Between the upper arm and forearm of a small robot, this housing joins two axes that cross at right angles. From their crossing, the first joint's reducer ring (90 mm across, pilot 54, twelve M3 on an 84 mm circle) seats 60 mm to the right, and the upper arm's face begins at 68. The second joint's reducer hub (62 mm across, pilot 40, twelve M3 on 52) seats 95.5 mm forward, screwed from inside. Its motor, 40 mm square and 105 long, lies parallel to the forward axis, 44.5 mm to the left, with its flange 59.5 forward. A 3 mm plate in front of the flange carries it, on two M4 that lie 38 mm above and below the crossing and 16.5 to the left. A hardened 6 mm stop pin, 40 long, stands 12.5 mm out of the right face, 49.5 mm below the crossing, and takes 3.4 kN. The first joint peaks at 107 N m. Wires pass through both joints, and a fitter must reach motor and belt. In the first joint a sleeve with a 24 mm head guards the wires, and a bracket on two countersunk M4, 22 mm from the axis, holds them. The user gets two M4 threads, 20 mm apart, on the left. We build 1,500 robots a year, with one of these in each.

Two bored seats at right angles, in a hollow body with room for a motor, call for a cored casting. I choose gravity die cast A356, with one core held through the service opening.

That opening is cut at 45° across the rear. It exposes the motor, its belt and the inner screws at once, and a cover closes it with three M4.

The general wall is 5 mm. The wall behind the first reducer is 12 mm, and the one that the forward hub is screwed to is 7 mm. If the full 107 N m bends the forward joint, its worst M3 carries 4 × 107 / (12 × 0.052) = 686 N. A blow on the stop is worse: it brings up to 3,400 × 0.0495 = 168 N m, and that M3 then carries 4 × 168 / (12 × 0.052) = 1,077 N. An M3 of class 8.8, tightened to three quarters of its proof load, clamps with 2.2 kN, so the joint stays shut.

The stop pin needs depth more than diameter. Its boss is 16 mm across and 30 deep. With 27.5 mm of pin inside, the mean pressure is 3,400 / (6 × 27.5) = 21 MPa, and several times that at the mouth.

The body swells to the left round the motor, which stands on two cast posts.

CAD program (CadQuery, mm):

```python
"""Elbow. The origin is where the axes of the first joint, J3, and the second, J4, cross; forward is -x, right is +y and up is +z."""

import math
import cadquery as cq

PITCH = {4: 0.7}
CLEAR = {3: 3.4, 4: 4.5}
WALL = 6
DRAFT = 1.5
LEAD_IN = 0.5
BULKHEAD = 12  # wall that carries a reducer's outer ring
THICK_SHEET = 3.04
ACCESSORY_PITCH, ACCESSORY_DEPTH = 20, 7  # pairs of M4 threads for the user's brackets


def polar(radius, angle):
    return radius * math.cos(math.radians(angle)), radius * math.sin(math.radians(angle))


def circle(pcd, count, start=0):
    return [polar(pcd / 2, start + 360 * k / count) for k in range(count)]


def plane(origin, x_dir, z_dir):
    return cq.Plane(origin=origin, xDir=x_dir, normal=z_dir)


def raised(at, distance):
    """A parallel plane, further along the normal."""
    return plane(at.origin + at.zDir * distance, at.xDir, at.zDir)


X, Y, Z = cq.Vector(1, 0, 0), cq.Vector(0, 1, 0), cq.Vector(0, 0, 1)
ACCESSORY_PAIR = [(-ACCESSORY_PITCH / 2, 0), (ACCESSORY_PITCH / 2, 0)]
SIZE_20 = {"od": 90, "ring_pcd": 84, "ring_screws": 12, "seat": 32, "pilot": 54, "pilot_h": 5, "bore": 21, "screw": 3}
SIZE_17 = {"hub_pcd": 52, "hub_pilot": 40, "screw": 3, "wall": 7}
HUB_SCREWS = 12
HUB_START = 24
SLEEVE_HEAD_L = 3
SLEEVE_FLANGE_ROOM = 1.5
STOP_PIN = {"radius": 49.5, "d": 6}
NOTCH_W, NOTCH_IN, NOTCH_L = 3.175, 2, 5  # zero marks: a gauge blade drops into the notches of both links
STOP_HOLE_UNDER = 0.02  # P7, which leaves the m6 pin 0.03 tight
TIE_BRACKET_R = 22
TIE_SCREW_SPREAD = 15
BRACKET_ANGLE = 180
BELT_3M = {"pitch": 3, "small": 20, "large": 48, "level": 16}
J4_BELT_LENGTH = 195
MOTOR_BELT_AT = 20


def centres(belt, length):
    """Distance between the pulleys for that joint's belt."""
    free = length - belt["pitch"] * (belt["small"] + belt["large"]) / 2
    step = belt["pitch"] * (belt["large"] - belt["small"]) / math.tau
    return (free + math.sqrt(free ** 2 - 8 * step ** 2)) / 4


# both ends, height, place of the ridge, fullness at either end
ELBOW_ROWS = [(-100, -58, -100, 60, 60, 0.49, 2, 2), (-86, -66, -42, 60, 60, 0.52, 2, 2), (-71, -74, 20, 60, 60, 0.55, 2, 2), (-53, -83, 89, 60, 60, 0.58, 2.05, 2)]
ELBOW_FRONT, ELBOW_SIDE, ELBOW_BARREL_R = -95.5, 66.5, 58
ELBOW_SEAM = plane((24, 0, 0), (1, 1, 0), (1, -1, 0))
ELBOW_SCREWS = [(-72, 42, 110), (-72, -42, 250), (68, 0, 0)]
ELBOW_BLEND = 5
ELBOW_PAD = plane((-77, -71.8, 0), Z, (-math.sin(math.radians(28)), -math.cos(math.radians(28)), 0))
ELBOW_FACE, ELBOW_CHEEK = plane((ELBOW_FRONT, 0, 0), Y, -X), plane((0, ELBOW_SIDE, 0), Z, Y)
J3_HUB = plane((0, 92, 0), Z, Y)
J4_HUB = plane((ELBOW_FRONT, 0, 0), Y, X)
J4_POSTS = plane((ELBOW_FRONT + BELT_3M["level"] + MOTOR_BELT_AT - THICK_SHEET, -centres(BELT_3M, J4_BELT_LENGTH), 0), -Z, X)
J4_SLOTS = [(38, 28), (-38, 28)]
J3_MARK_WAY = cq.Vector(math.sin(math.radians(70)), 0, math.cos(math.radians(70)))  # between the ends of the upper arm's groove, in which the stop pin runs
J3_STOP_BOSS = (16, 30)
J3_STOP_POINTS = [polar(STOP_PIN["radius"], 180)]


def eased(rows, count):
    """Rows at even steps, on curves that pass through the given ones and never overshoot them."""
    steps = [max(abs(v - u) for u, v in zip(a, b)) for a, b in zip(rows, rows[1:])]
    rates = [[(v - u) / h for u, v in zip(a, b)] for a, b, h in zip(rows, rows[1:], steps)]
    slopes = [rates[0], *([2 * p * q / (p + q) if p * q > 0 else 0 for p, q in zip(a, b)] for a, b in zip(rates, rates[1:])), rates[-1]]
    out = []
    for i in range(count):
        s, k = i * sum(steps) / (count - 1), 0
        while k < len(steps) - 1 and s > steps[k]:
            s, k = s - steps[k], k + 1
        t, h = s / steps[k], steps[k]
        out.append([(1 + 2 * t) * (1 - t) ** 2 * a + t * (1 - t) ** 2 * h * p + t * t * (3 - 2 * t) * b + t * t * (t - 1) * h * q
                    for a, b, p, q in zip(rows[k], rows[k + 1], slopes[k], slopes[k + 1])])
    return out


def quarter(end, ridge, height, fullness):
    """Control points of a quarter section, from the parting up to the ridge. Fullness 2 is an ellipse, 8 nearly square."""
    t = (2 ** (-1 / fullness) - 0.707) / 0.23
    handle, corner = 0.39 + 0.61 * t, 0.792 + 0.208 * t
    lean = min(math.tan(math.radians(DRAFT)) * abs(height) / (end - ridge).Length, 0.3) * min(abs(t) * 4, 1)
    return [ridge + (end - ridge) * (u * (1 - lean * v)) + Z * (height * v) for u, v in ((1, 0), (1, handle), (corner, corner), (handle, 1), (0, 1))]


def sculpted(rows, count=20):
    """A smooth body through sections that stand on the XY plane."""
    wires = []
    for ax, ay, bx, by, height, share, a_full, b_full in eased(rows, count):
        a, b = cq.Vector(ax, ay, 0), cq.Vector(bx, by, 0)
        ridge = a + (b - a) * share
        arcs = quarter(a, ridge, height, a_full), quarter(b, ridge, height, b_full)[::-1], quarter(b, ridge, -height, b_full), quarter(a, ridge, -height, a_full)[::-1]
        wires.append(cq.Wire.assembleEdges([cq.Edge.makeBezier(points) for points in arcs]))
    return cq.Workplane(obj=cq.Solid.makeLoft(wires))


def inset(rows, wall):
    """The rows of the room inside a sculpted body."""
    out = []
    for k, row in enumerate(rows):
        before, after = rows[max(k - 1, 0)], rows[min(k + 1, len(rows) - 1)]
        ways = [cq.Vector(after[i] - before[i], after[i + 1] - before[i + 1], 0) for i in (0, 2)]
        a, b = cq.Vector(row[0], row[1], 0), cq.Vector(row[2], row[3], 0)
        side = math.copysign(1, (ways[0] + ways[1]).cross(b - a).z)
        a = a + Z.cross(ways[0].normalized()) * (side * wall)
        b = b - Z.cross(ways[1].normalized()) * (side * wall)
        out.append((a.x, a.y, b.x, b.y, row[4] - wall, *row[5:]))
    return out


def disc(d, low, high, at, points=((0, 0),)):
    """Cylinders between two levels of a plane."""
    return cq.Workplane(raised(at, low)).pushPoints(list(points)).circle(d / 2).extrude(high - low)


def beyond(at):
    """All that lies above a plane."""
    return cq.Workplane(at).box(2000, 2000, 1000, centered=(True, True, False))


def turned(profile):
    """A profile of radii and heights, revolved about z."""
    return cq.Workplane("XZ").polyline(profile).close().revolve(360, (0, 0, 0), (0, 1, 0)).val()


def bore(at, steps):
    """Stepped bore; each fit has a lead-in. Steps: diameter, depth below the plane, and whether it is a fit."""
    profile, top = [(0, 0)], 0
    for d, depth, fit in steps:
        profile += [(d / 2 + LEAD_IN, -top), (d / 2, -top - LEAD_IN)] if fit else [(d / 2, -top)]
        profile.append((d / 2, -depth))
        top = depth
    return cq.Workplane(obj=turned(profile + [(0, -top)]).moved(cq.Location(at)))


def holes(at, points, d, depth, kind="drill"):
    """Holes below their plane. A blind thread's core hole goes four pitches deeper, a reamed hole's a millimetre."""
    profile = [(d / 2, 0), (d / 2, -depth)]
    if kind == "tap":
        profile += [((d - PITCH[d]) / 2, -depth), ((d - PITCH[d]) / 2, -depth - 4 * PITCH[d])]
    if kind == "ream":
        profile += [(d / 2 - 0.1, -depth), (d / 2 - 0.1, -depth - 1), (0.3, -depth - 1 - 0.17 * d)]
    if kind == "sink":
        profile = [(d, 0), (d / 2, -d / 2), (d / 2, -depth)]
    tool = turned([(0, 0), *profile, (0, profile[-1][1])])
    places = [cq.Location(at) * cq.Location((x, y, 0), (0, 0, 1), 20) for x, y in points]
    return cq.Compound.makeCompound([tool.moved(place) for place in places])


def lug(at, x, y, way, depth, width=12, reach=14, stock=6):
    """A boss that runs toward the wall that carries it."""
    dx, dy = polar(reach / 2, way)
    return cq.Workplane(raised(at, stock)).center(x + dx, y + dy).slot2D(reach + width, width, way).extrude(-depth - stock)


def zero_notch(face, way, radius):
    at = plane(face.origin + way * radius, way, face.zDir)
    return cq.Workplane(at).center(5 - NOTCH_IN, 0).slot2D(10, NOTCH_W).extrude(-NOTCH_L)


def accessory_pad(at, height=4, taper=10):
    spread = 2 * height * math.tan(math.radians(taper))
    return (
        cq.Workplane(at)
        .slot2D(ACCESSORY_PITCH + 10, 10)
        .workplane(offset=-height)
        .slot2D(ACCESSORY_PITCH + 10 + spread, 10 + spread)
        .loft(ruled=True)
    )


def on_barrel(edge):
    points = [edge.positionAt(t) for t in (0.2, 0.5)]
    return edge.geomType() == "BSPLINE" and all(abs(math.hypot(p.x, p.z) - ELBOW_BARREL_R) < 0.01 for p in points)


def elbow_outside():
    return (
        sculpted(ELBOW_ROWS)
        .union(disc(2 * ELBOW_BARREL_R, -ELBOW_SIDE + 4, 0, plane(ELBOW_CHEEK.origin, (1, 0, 1), Y)))
        .cut(beyond(raised(ELBOW_SEAM, 3)))
        .edges().filter(on_barrel).fillet(ELBOW_BLEND)
        .union(accessory_pad(ELBOW_PAD))
        .cut(beyond(ELBOW_SEAM))
        .cut(beyond(ELBOW_FACE))
    )


def elbow_room():
    inside = -SIZE_20["seat"] - BULKHEAD
    room = (
        sculpted(inset(ELBOW_ROWS, WALL - 1))
        .cut(beyond(raised(ELBOW_FACE, -SIZE_17["wall"] - 1)))
        .union(disc(2 * ELBOW_BARREL_R - 12, 8 - J3_HUB.origin.y, inside, plane(J3_HUB.origin, (1, 0, 1), Y)))
        .cut(disc(2 * ELBOW_BARREL_R - 4, inside, 0, J3_HUB))
        .cut(disc(J3_STOP_BOSS[0], -J3_STOP_BOSS[1], 0, ELBOW_CHEEK, J3_STOP_POINTS))
        .cut(disc(13, -35, 0, J4_POSTS, J4_SLOTS))
    )
    for x, y, way in ELBOW_SCREWS:
        room = room.cut(lug(ELBOW_SEAM, x, y, way, 14))
    return room


elbow = elbow_outside().cut(elbow_room())

# Seat of J3's outer ring: recess, pilot, the sleeve's seat and the cable way
mouth = ELBOW_SIDE - J3_HUB.origin.y + SIZE_20["seat"]
floor = SIZE_20["pilot_h"] + SLEEVE_FLANGE_ROOM
elbow = elbow.cut(bore(ELBOW_CHEEK, [
    (SIZE_20["od"] + 1, mouth, False),
    (SIZE_20["pilot"], mouth + floor, True),
    (SIZE_20["bore"] + 3, mouth + floor + SLEEVE_HEAD_L, True),
    (SIZE_20["bore"] - 2, mouth + BULKHEAD + 1, False),
]))

# J4's hub pilot, and the flat under the hub's screws
elbow = elbow.cut(bore(ELBOW_FACE, [(SIZE_17["hub_pilot"], SIZE_17["wall"] + 2, True)]))
elbow = elbow.cut(bore(raised(J4_HUB, SIZE_17["wall"] + 1), [(SIZE_17["hub_pcd"] + 2 * SIZE_17["screw"] + 1, 1, False)]))

elbow = elbow.cut(zero_notch(ELBOW_CHEEK, J3_MARK_WAY, ELBOW_BARREL_R - 1))
elbow = elbow.cut(zero_notch(ELBOW_FACE, Y, ELBOW_ROWS[0][3]))

ring_points = circle(SIZE_20["ring_pcd"], SIZE_20["ring_screws"], 180 / SIZE_20["ring_screws"])
bracket_points = [polar(TIE_BRACKET_R, BRACKET_ANGLE + side * TIE_SCREW_SPREAD) for side in (-1, 1)]
hub_points = circle(SIZE_17["hub_pcd"], HUB_SCREWS, HUB_START)
elbow = (
    elbow
    .cut(holes(raised(J3_HUB, -SIZE_20["seat"]), ring_points, SIZE_20["screw"], BULKHEAD + 1))
    .cut(holes(raised(J3_HUB, -SIZE_20["seat"] - floor), bracket_points, CLEAR[4], BULKHEAD - floor, "sink"))
    .cut(holes(ELBOW_CHEEK, J3_STOP_POINTS, STOP_PIN["d"] - STOP_HOLE_UNDER, J3_STOP_BOSS[1], "ream"))
    .cut(holes(raised(J4_HUB, SIZE_17["wall"]), hub_points, CLEAR[SIZE_17["screw"]], SIZE_17["wall"]))
    .cut(holes(J4_POSTS, J4_SLOTS, 4, 9.5, "tap"))
    .cut(holes(ELBOW_SEAM, [screw[:2] for screw in ELBOW_SCREWS], 4, 8.5, "tap"))
    .cut(holes(ELBOW_PAD, ACCESSORY_PAIR, 4, ACCESSORY_DEPTH + 1))
)

result = elbow
```
